- One of two upright sides of a rigid boom that carries a timber grapple behind a tractor. The other side stands 74 mm away.
- Datum: the 35 mm swing pin at the boom's tip; y toward the tractor, z up.
- A separate doubler outside carries the pin's bore. A screw at (79, -6) keeps the pin from turning.
- The boom stands on a beam whose top is at z = -425, between y = 762 and 942.
- The 25.4 mm top link pin fits at (945, -233) or (945, -173).
- A hose cover is screwed on at (461, -13) and (742, -104).
- Side braces start at y = 580.
- Load on this side, at the datum: 8 kN down and 7 kN away from the tractor.
- Outdoors; 300 a year.

The side is a flat 10 mm plate of S355, laser-cut with all its holes.

Bending grows from the tip toward the beam, and the plate deepens with it. At y = 580, where the braces begin to help, it is 137 mm deep. The moment there is 5.4 kN·m: 5,400,000 / (10 × 137² / 6) = 173 MPa, about half of yield.

The nose has a radius of 57 mm round the swing pin. Its hole is 35.4 mm, so that the doubler's closer bore takes the pin. The foot spreads to 156 mm where it stands on the beam, and the tail runs up behind it to hold both top link holes, 25.9 mm wide.

The plate is galvanised with the frame, and the M12 and M10 holes are tapped after that. One 12.5 mm and two 13 mm holes are cut as well.

CAD program (OpenSCAD, mm):

```openscad
// Left boom side: x toward the tractor, y up, outer face at z = 0. The swing pin, the brief's datum, is at (0, 925).

$fn = 360;

BOOM_TIP = [0, 925];
TOP_LINK_1 = [945, 692];
TOP_LINK_2 = [945, 752];
TOP_HOLE_D = 25.9;
BEAM_TOP = 500;
WALL_FRONT = 934;
BOOM_T = 10;
BOOM_NOSE_R = 57;
BOOM_KNEE = [375, 958];
BOOM_SLOPE = 18;
COVER_START = 26;
COVER_SCREWS = [70, 365];
COVER_SCREW_DROP = 17;
LOCK_HOLE_D = 12.5;
SWING_PIN_D = 35;
KEEPER = [79, 919];
HOOK_PIVOT = [193, 915];
WELD_PLAY = 0.4;

tail = [905, BOOM_KNEE[1] - (905 - BOOM_KNEE[0]) * tan(BOOM_SLOPE)];

// Corners (x, y, r) from the underside of the nose to its top, taken anticlockwise.
corners = [
    [325, 848, 150],
    [745, 680, 230],
    [778, BEAM_TOP, 0],
    [WALL_FRONT, BEAM_TOP, 0],
    [WALL_FRONT, 640, 40],
    [976, 675, 30],
    [976, tail[1] + 2, 30],
    [tail[0], tail[1], 60],
    [BOOM_KNEE[0], BOOM_KNEE[1], 150]
];

function xy(p) = [p[0], p[1]];
function heading(v) = atan2(v[1], v[0]);
function setback(radius, angle) = radius * tan(abs(angle) / 2);

// Points of an arc about a centre, from angle a to angle b.
function arc(centre, r, a, b) =
    let (n = max(1, ceil($fn * abs(b - a) / 360)))
    [for (i = [0:n]) let (t = a + (b - a) * i / n) centre + r * [cos(t), sin(t)]];

// Corner b between its neighbours a and c, rounded to its own radius.
function corner(a, b, c) =
    let (
        before = xy(b) - xy(a),
        after = xy(c) - xy(b),
        way = before / norm(before),
        turn = atan2(before[0] * after[1] - before[1] * after[0], before * after),
        side = sign(turn),
        start = xy(b) - way * setback(b[2], turn),
        centre = start + side * b[2] * [-way[1], way[0]],
        from = heading(way) - side * 90
    )
    b[2] == 0 ? [xy(b)] : arc(centre, b[2], from, from + turn);

// Angle on the nose where the edge from point p touches it; side is 1 for the top, -1 for the underside.
function touch(p, side) =
    let (way = xy(p) - BOOM_TIP)
    heading(way) + side * acos(BOOM_NOSE_R / norm(way));

module outline() {
    last = len(corners) - 1;
    top = touch(corners[last], 1);
    under = touch(corners[0], -1) + 360;
    nose = arc(BOOM_TIP, BOOM_NOSE_R, top, under);
    nodes = concat([nose[len(nose) - 1]], corners, [nose[0]]);
    edge = [for (i = [1:last + 1]) each corner(nodes[i - 1], nodes[i], nodes[i + 1])];
    polygon(concat(nose, edge));
}

module hole(centre, d) {
    translate(centre) circle(d = d);
}

module cover_holes() {
    translate(BOOM_KNEE)
        rotate(-BOOM_SLOPE)
            translate([COVER_START, 0])
                for (s = COVER_SCREWS)
                    hole([s, -COVER_SCREW_DROP], 10);
}

linear_extrude(BOOM_T)
    difference() {
        outline();
        hole(BOOM_TIP, SWING_PIN_D + WELD_PLAY);
        hole(KEEPER, 12);
        hole(HOOK_PIVOT, LOCK_HOLE_D);
        hole(TOP_LINK_1, TOP_HOLE_D);
        hole(TOP_LINK_2, TOP_HOLE_D);
        hole([428, 873], 13);
        hole([666, 774], 13);
        cover_holes();
    }
```
